Please design the flat frame that carries the four motors of a racing quadcopter. Datum: centre of its upper face.

Motors hang below at x and y ±70.5, each on four M3 screws on a 16 mm circle, set along x and y; a 4 mm shaft end stands 0.6 mm proud at the centre. The body shell is screwed down at radius 83 on the diagonals, M3. Circuit boards hang on M3 screws on a 30.5 mm square, and the battery cage on M2 screws at x ±16, y 5. A capacitor, 10 across and 16 long along y, lies right through the frame's middle. Two 4 mm power leads pass at x ±8, y 22. From the fuselage out to radius 77 the arms run inside fairings with 8 mm of clear width.

Each motor pushes up with 11 N and twists with 0.16 N m. Crashes happen. 300 a year.

Everything here lies in one plane, so I rout the frame from 4 mm plate. Aluminium 7075-T6 gives crash strength, and routing leaves sound edges where a laser can leave fine cracks.

The arms are 7.4 mm wide to pass the 8 mm fairings. With no support from the shell, the weakest section is at a board screw's hole, 77 mm in from the motor, where 5.3 mm of width is left: 11 x 77 / (5.3 x 4² / 6) = 60 MPa, about an eighth of yield. The rest is for knocks.

Outside the fairing each arm widens to 11 mm round the shell's screw. The 3.4 mm hole leaves 7.6 mm of metal there, so it is no weaker than the arm. The motor pads are discs with a lobe round each screw and a 7.5 mm relief for the shaft's end.

The centre is a 37.5 mm square, just enough to leave 1.8 mm of metal outside the board screws' holes, and it stops short of the power leads. An 18 x 24 mm window lets the capacitor through. The outline's inside corners have 1.8 mm fillets against cracking.

CAD program (build123d, mm):

```python
"""Cross frame. The origin is the centre of its underside, so the brief's datum, the upper face, is at z = 4."""

import math
from build123d import *

DIAGONALS = (45, 135, 225, 315)  # arms, motors and the shell's screws
SIDES = (0, 90, 180, 270)  # the four screws round each motor's axis
ROTOR_PITCH = 141  # between neighbouring axes
ARM_R = ROTOR_PITCH / math.sqrt(2)
FRAME_SCREW_R = 83
FRAME_T, ARM_W, FRAME_FILLET = 4, 7.4, 1.8
WRIST_W, WRIST_FROM, WRIST_RUN = 11, 77.5, 4  # outside the fairing the arm widens round the frame screw
LOBE_R, MOTOR_PAD_R, SHAFT_RELIEF_D = 3.3, 9, 7.5
M3_CLOSE, M3_CLEAR, M2_CLEAR = 3.2, 3.4, 2.4
STACK_PITCH = 30.5  # standard flight stack, M3
EDGE_R = 3.5  # of the metal round a screw
CENTRE_W = STACK_PITCH + 2 * EDGE_R
FRAME_WINDOW = (18, 24, 4)
CAGE_LEG_X = 16
CAGE_SCREW_Y = 5
MOTOR_HOLES = 16  # standard motor face: four M3 holes, 16 across the centre


def polar(radius, angle, z=0.0):
    return (radius * math.cos(math.radians(angle)), radius * math.sin(math.radians(angle)), z)


def square(half_x, half_y):
    return [(half_x, half_y), (-half_x, half_y), (-half_x, -half_y), (half_x, -half_y)]


STACK_HOLES = square(STACK_PITCH / 2, STACK_PITCH / 2)
ROTORS = square(ROTOR_PITCH / 2, ROTOR_PITCH / 2)
MOTOR_SCREWS = [(x + dx, y + dy) for x, y in ROTORS for dx, dy, _ in [polar(MOTOR_HOLES / 2, a) for a in SIDES]]
FRAME_SCREWS = [polar(FRAME_SCREW_R, a)[:2] for a in DIAGONALS]
CAGE_SCREWS = [(side * CAGE_LEG_X, CAGE_SCREW_Y) for side in (1, -1)]


def inside_corners(face):
    """The corners of an outline at which the material turns more than 180 degrees."""
    ring = lambda v: sum(face.is_inside((v.X + dx, v.Y + dy, 0)) for dx, dy, _ in [polar(0.1, a + 2) for a in range(0, 360, 10)])
    return [v for v in face.outer_wire().vertices() if ring(v) > 19]


wrist = [(WRIST_FROM, ARM_W / 2), (WRIST_FROM + WRIST_RUN, WRIST_W / 2), (ARM_R, WRIST_W / 2)]
with BuildPart() as frame:
    with BuildSketch() as outline:
        Rectangle(CENTRE_W, CENTRE_W)
        with PolarLocations(0, 2, DIAGONALS[0], 180):
            Rectangle(2 * ARM_R, ARM_W)
        with PolarLocations(0, 4, DIAGONALS[0]):
            Polygon(*[(r, -t) for r, t in wrist], *reversed(wrist), align=None)
        with Locations(*ROTORS):
            Circle(MOTOR_PAD_R)
        with Locations(*MOTOR_SCREWS):
            Circle(LOBE_R)
        fillet(inside_corners(outline.face()), FRAME_FILLET)
        RectangleRounded(*FRAME_WINDOW, mode=Mode.SUBTRACT)  # the capacitor lies in it
        with Locations(*ROTORS):
            Circle(SHAFT_RELIEF_D / 2, mode=Mode.SUBTRACT)
        with Locations(*MOTOR_SCREWS):
            Circle(M3_CLOSE / 2, mode=Mode.SUBTRACT)
        with Locations(*FRAME_SCREWS, *STACK_HOLES):
            Circle(M3_CLEAR / 2, mode=Mode.SUBTRACT)
        with Locations(*CAGE_SCREWS):
            Circle(M2_CLEAR / 2, mode=Mode.SUBTRACT)
    extrude(amount=FRAME_T)

result = frame.part
```
